At the tail of a quadcopter this piece holds the video antennas and shuts in a GPS module. Datum: midway between two posts, at deck level.

- Posts at x ±9.4, 23 mm high, 5.5 mm round at both ends. Tray rings fill their lowest 5.3 mm; a top plate lies on the posts and reaches 4.5 mm aft.
- The GPS tray has the middle of its mouth 18.4 mm aft and 5.2 mm up, and leans 34° back. Its pocket, 18.4 mm wide, is open at the front; the 18 mm module must not slide out. Its lead and plug need 7 mm.
- Two antennas with 5.2 mm bodies point up and aft, at least 40° apart. Their plugs are 2.8 mm across corners.
- Two thin antennas, 3.5 and 2.2 mm, stand on the centreline.
- No rattle, no extra screws; outdoor use.
- 500 a year; printers feed rigid plastics only.

Many angled bores in one small piece, at 500 a year, suit filament printing. PETG is rigid enough for the posts and is printed with the sleeves upright.

Two sleeves slide over the posts. Their bores are 5.4 mm, 0.1 mm tight, and a slit of 0.6 mm at the front lets them open. They are 17.8 mm high where 17.7 mm is left, so the top plate clamps them and no screw is added.

The body behind carries two sockets, leaning 48° from vertical and splayed 33° outward, which puts the antennas 48° apart. Each is bored 5.4 mm for 5 mm of depth, then 3.4 mm so the plug passes. Two tubes on the centreline, bored 3.8 and 2.4 mm, lean 35° aft.

Two stops, each 5 mm wide, reach down into the tray's open front. They leave 7 mm between them for its lead. They also leave the module 0.4 mm of play, in which it would rattle, so soft foam tape, 0.8 mm thick, is stuck on their faces toward the module before the piece slides onto the posts. Pressed to 0.4 mm, the tape holds the module against the pocket's rear wall.

In bare bores the antennas would have 0.2 to 0.3 mm of play, and nothing would keep them from sliding out. So each of the four is set in its bore with a drop of silicone, of the neutral-cure kind, which doesn't corrode the leads. The drop goes on the antenna's body once its lead is through, and gets two days to cure before flight.

The model, in FreeCAD:

```python
"""Video antenna mount. Its slit sleeves grip the standoffs' upper collars, and the top plate clamps them down on the GPS tray's rings.

The origin is the quadcopter's: 74 mm ahead of the middle between the two posts and 15 mm below the deck; y points forward, z up.
"""

import math
import FreeCAD as App
import Part
from FreeCAD import Vector

BASE_T = 3
ARM_T = 6
CLAMP_T = 2
STANDOFF_H = 23
GRIP = 0.05
SLIT = 0.6
Z_BASE = 4  # the four feet hold the belly and its screw heads off the floor
Z_ARM = Z_BASE + BASE_T
Z_CLAMP = Z_ARM + ARM_T
Z_DECK = Z_CLAMP + CLAMP_T
Z_TOP = Z_DECK + STANDOFF_H
TAIL_POST = (9.4, -74)
STANDOFF_D = 5.5
GPS_POCKET = 18.4
GPS_SLOPE = 34
GPS_MOUTH = App.Placement(Vector(0, -92.4, 20.2), App.Rotation(Vector(1, 0, 0), GPS_SLOPE))
GPS_STOP_W, GPS_STOP_T, GPS_STOP_H, GPS_STOP_DROP = 5, 3.5, 3.8, 1.7  # two stops under the antenna mount shut the tray's open front
GPS_LEAD_W, GPS_LEAD_ROOM = 7, 5.6
SLEEVE_D, SLEEVE_LEAD_IN, RING_H = 8.4, 0.4, 5.3
SLEEVE_CRUSH = 0.1  # rings and sleeves together stand so much taller than the standoffs, shared by their three seats
RING_Z = Z_DECK - SLEEVE_CRUSH / 3
SLEEVE_Z, SLEEVE_H = RING_Z + RING_H - SLEEVE_CRUSH / 3, STANDOFF_H - RING_H + SLEEVE_CRUSH
ANTENNA_FRONT, TOP_PLATE_ROOM = -78.8, 0.5
ANTENNA_PLAN = [(4.3, -92.5, 3), (13.4, -75.5, 0), TAIL_POST, (6, ANTENNA_FRONT, 0)]
ANTENNA_UNDERSIDE = [(-93, 31.2), (-88, 31.2), (-84.5, 29), (-78, SLEEVE_Z)]
SLEEVE_NOTCH = [(-69, 23.4), (-73, 24.4), (-75.4, 27.2, 1.5), (-75.4, 30, 1.5), (-72.4, 33), (-69, 33)]
SOCKET_AT, SOCKET_LEAN, SOCKET_SPLAY, SOCKET_D, SOCKET_L, SOCKET_EDGE = (8.4, -86, 43), 48, 33, 9, 9, 0.8
SOCKET_BORE, SOCKET_DEPTH = 5.4, 5  # a drop of silicone holds each antenna, here and in the tubes
SOCKET_LEAD_D = 3.4  # passes a U.FL plug, 2.8 across corners, over which soft filament would stretch
BRIDGE_W, BRIDGE_T, BRIDGE_TOP = 14, 4, 41.8
TUBE_LEAN, TUBE_L = 35, 14
TUBES = [((0, -92.3, 47.3), 6.6, 3.8), ((0, -96, 44.7), 4.6, 2.4)]  # mouth, outside, bore
TIE_HOLE_Z, TIE_HOLE_D = 35.3, 1.2


def outline(corners):
    """A polygon whose corners (x, y, radius) are rounded."""
    points = [Vector(c[0], c[1], 0) for c in corners]
    bends = []
    for i, (x, y, *radius) in enumerate(corners):
        r = radius[0] if radius else 0
        point = points[i]
        back = (points[i - 1] - point).normalize()
        ahead = (points[(i + 1) % len(points)] - point).normalize()
        half_angle = back.getAngle(ahead) / 2
        reach = r / math.tan(half_angle)
        middle = point + (back + ahead).normalize() * (r / math.sin(half_angle) - r)
        bends.append((r, point + back * reach, middle, point + ahead * reach))
    edges = []
    for (r, start, middle, end), following in zip(bends, bends[1:] + bends[:1]):
        if r:
            edges.append(Part.Arc(start, middle, end).toShape())
        edges.append(Part.LineSegment(end, following[1]).toShape())
    return Part.Face(Part.Wire(edges))


def mirrored(corners):
    return [(-x, *rest) for x, *rest in corners]


def symmetric(half):
    """The whole outline from its right half."""
    return outline(half + mirrored([c for c in reversed(half) if c[0]]))


def pair(point):
    return [point, *mirrored([point])]


def across(corners):
    """A side profile with corners (y, z, radius), extruded over the whole width."""
    face = outline(corners)
    face.Placement = App.Placement(Vector(-STANDOFF_H, 0, 0), App.Rotation(Vector(1, 1, 1), 120))
    return face.extrude(Vector(2 * STANDOFF_H, 0, 0))


def sleeve_bore(height):
    """What is cut from a sleeve on a tail standoff, from its lower end: a bore that grips the collar, its lead-in, and a slit at the front"""
    bore = STANDOFF_D / 2 - GRIP
    cut = Part.makeCylinder(bore, height)
    cut = cut.fuse(Part.makeCone(bore + SLEEVE_LEAD_IN, bore, SLEEVE_LEAD_IN))
    cut = cut.fuse(Part.makeBox(SLIT, SLEEVE_D, height, Vector(-SLIT / 2, 0, 0)))
    return cut.removeSplitter()


def make_socket(at, way):
    socket = Part.makeCylinder(SOCKET_D / 2, SOCKET_L, at, way * -1)
    rim = [e for e in socket.Edges if e.CenterOfMass.distanceToPoint(at) < 0.01]
    return socket.makeFillet(SOCKET_EDGE, rim)


low, high = SLEEVE_Z, Z_TOP - TOP_PLATE_ROOM
rear = ANTENNA_UNDERSIDE[0][0]
lean, splay, tube_lean = (math.radians(a) for a in (SOCKET_LEAN, SOCKET_SPLAY, TUBE_LEAN))
socket_way = (math.sin(lean) * math.sin(splay), -math.sin(lean) * math.cos(splay), math.cos(lean))
sockets = [(Vector(*at), Vector(*way)) for at, way in zip(pair(SOCKET_AT), pair(socket_way))]
tube_way = Vector(0, -math.sin(tube_lean), math.cos(tube_lean))
tubes = [(Vector(*at), d, bore) for at, d, bore in TUBES]

plan = symmetric(ANTENNA_PLAN)
plan.translate(Vector(0, 0, low))
mount = plan.extrude(Vector(0, 0, high - low))
mount = mount.fuse(Part.makeBox(BRIDGE_W, BRIDGE_T, BRIDGE_TOP - high, Vector(-BRIDGE_W / 2, ANTENNA_FRONT - BRIDGE_T, high)))
for at, way in sockets:
    mount = mount.fuse(make_socket(at, way))
for mouth, d, _ in tubes:
    mount = mount.fuse(Part.makeCylinder(d / 2, TUBE_L, mouth, tube_way * -1))
mount = mount.removeSplitter()

# Room for the GPS tray below and the top plate above
mount = mount.cut(across([*ANTENNA_UNDERSIDE, (rear, low)]))
mount = mount.cut(Part.makeBox(2 * STANDOFF_H, SOCKET_D, SOCKET_D, Vector(-STANDOFF_H, ANTENNA_FRONT - TOP_PLATE_ROOM, high)))

# Stops for the GPS module, one on each side of its lead; foam tape of 0.8 on their rear faces takes up its play
for x in (-GPS_LEAD_W / 2 - GPS_STOP_W, GPS_LEAD_W / 2):
    stop = Part.makeBox(GPS_STOP_W, GPS_STOP_T, GPS_STOP_H, Vector(x, GPS_POCKET / 2, -GPS_STOP_DROP - GPS_STOP_H))
    mount = mount.fuse(stop.transformed(GPS_MOUTH.toMatrix()))
mount = mount.removeSplitter()
front_w = 2 * ANTENNA_PLAN[-1][0]
mount = mount.cut(Part.makeBox(front_w, SOCKET_D, high - low, Vector(-front_w / 2, ANTENNA_FRONT, low)))

# Way for the GPS lead and its plug
mount = mount.cut(Part.makeBox(GPS_LEAD_W, SOCKET_D, GPS_LEAD_ROOM, Vector(-GPS_LEAD_W / 2, ANTENNA_FRONT - SOCKET_D / 2, low)))

posts = [Vector(x, y, low) for x, y in pair(TAIL_POST)]
for post in posts:
    mount = mount.fuse(Part.makeCylinder(SLEEVE_D / 2, SLEEVE_H, post))
mount = mount.removeSplitter()
for post in posts:
    mount = mount.cut(sleeve_bore(SLEEVE_H).translated(post))
mount = mount.cut(across(SLEEVE_NOTCH))

for at, way in sockets:
    mount = mount.cut(Part.makeCylinder(SOCKET_BORE / 2, SOCKET_DEPTH, at, way * -1))
    mount = mount.cut(Part.makeCylinder(SOCKET_LEAD_D / 2, TUBE_L, at, way * -1))
for mouth, _, bore in tubes:
    mount = mount.cut(Part.makeCylinder(bore / 2, 2 * TUBE_L, mouth, tube_way * -1))
mount = mount.cut(Part.makeCylinder(TIE_HOLE_D / 2, SOCKET_DEPTH, Vector(0, rear, TIE_HOLE_Z), Vector(0, 1, 0)))

result = mount.removeSplitter()
Part.show(result)
```
